Please design the threaded anchor in the foot of a porcelain post insulator. Six of these insulators carry the 10 kV fuses in each substation, which makes 2,400 anchors a year.

Take the insulator's foot face as datum. The pocket there is 28 mm across at its mouth, widens to 32 mm and is 31 mm deep. The anchor sits in it with its face flush, held by a jig while cement is poured round it with the mouth upward. None may get into the thread.

An M12 bolt comes through the cabinet wall and reaches 15 mm into the anchor. Tightening it must not turn the anchor in its cement.

Crews pull the fuses out by hand, straight away from the wall. Allow 245 N on one insulator, as one end of a fuse may come free first.

The cabinet isn't sealed and stands outdoors at -45 to +40 °C, so expect damp.

Cement grips a smooth cylinder poorly, so the outside has to lock both ways. A groove 4 mm wide and 1.5 mm deep takes the pull. Its shoulder has π/4 × (22² - 19²) = 97 mm², less 11 mm² for the gaps of the knurl, so 245 N presses on the cement with less than 3 MPa. With smooth lands the anchor could turn when the bolt is tightened, so both carry a straight knurl of 1 mm pitch (DIN 82 RAA), rolled on a 21.5 mm blank to 22 mm over its crests. An M12 bolt of class 8.8 is tightened to 80 N m at most, and about half of that reaches the anchor through the thread. Over 24 mm of knurl, 40,000 / (π × 22 × 24 × 11) = 2.2 MPa of shear comes on the cement, a fraction of what cement mortar stands.

The body is 22 mm in diameter and 28 mm long, which leaves 3 mm of cement at the pocket's mouth and 3 mm behind the end. The M12 thread is 18 mm deep, 3 mm more than the bolt reaches. The hole is blind, with nearly 4 mm of steel beyond the drill's point, so cement can't enter from behind. Between thread and groove 3.5 mm of wall remains.

It is turned from free-cutting steel 11SMnPb30, as 2,400 a year with a tapped hole is mostly cutting time. Zinc plating protects it from the damp. Chamfers of 0.5 mm at the face lead the bolt in.

The model, in CadQuery:

```python
"""Foot insert."""

import cadquery as cq

PITCH = {5: 0.8, 6: 1, 8: 1.25, 10: 1.5, 12: 1.75}
CHAMFER, DRILL_POINT = 0.5, 0.3  # a drill's point, as a share of its diameter
INSERT_D = 22
INSERT_L = 28
FOOT_THREAD = 12
INSERT_TAP_L, INSERT_DRILL_L, INSERT_GROOVE = 18, 21, (16, 4, 19)  # the groove's flank, width and diameter
KNURL_TEETH, KNURL_PITCH, KNURL_DEPTH = 69, 1, 0.4  # straight, DIN 82 RAA


def insert_flank():
    """An insert's outside over the knurl's crests, from its face to its blind end, grooved against a pull."""
    r, (flank, width, groove) = INSERT_D / 2, INSERT_GROOVE
    return [(r, 0), (r, flank), (groove / 2, flank), (groove / 2, flank + width), (r, flank + width), (r, INSERT_L), (0, INSERT_L)]


def knurl_gaps():
    """Cut along the whole insert, they keep it from turning in its cement."""
    return (
        cq.Workplane("XY", origin=(0, 0, -1))
        .polarArray(INSERT_D / 2 - KNURL_DEPTH + KNURL_PITCH / 2, 90, 360, KNURL_TEETH)
        .polygon(4, KNURL_PITCH)
        .extrude(INSERT_L + 2)
    )


def post_insert(size):
    r, core = size / 2, round(size - PITCH[size], 1)
    return (
        cq.Workplane("XZ")
        .polyline([(0, INSERT_DRILL_L + DRILL_POINT * core), (core / 2, INSERT_DRILL_L), (core / 2, INSERT_TAP_L), (r, INSERT_TAP_L), (r, 0), *insert_flank()])
        .close()
        .revolve(360, (0, 0, 0), (0, 1, 0))
        .faces("<Z")
        .edges()
        .chamfer(CHAMFER)
        .cut(knurl_gaps())
    )


result = post_insert(FOOT_THREAD)
```
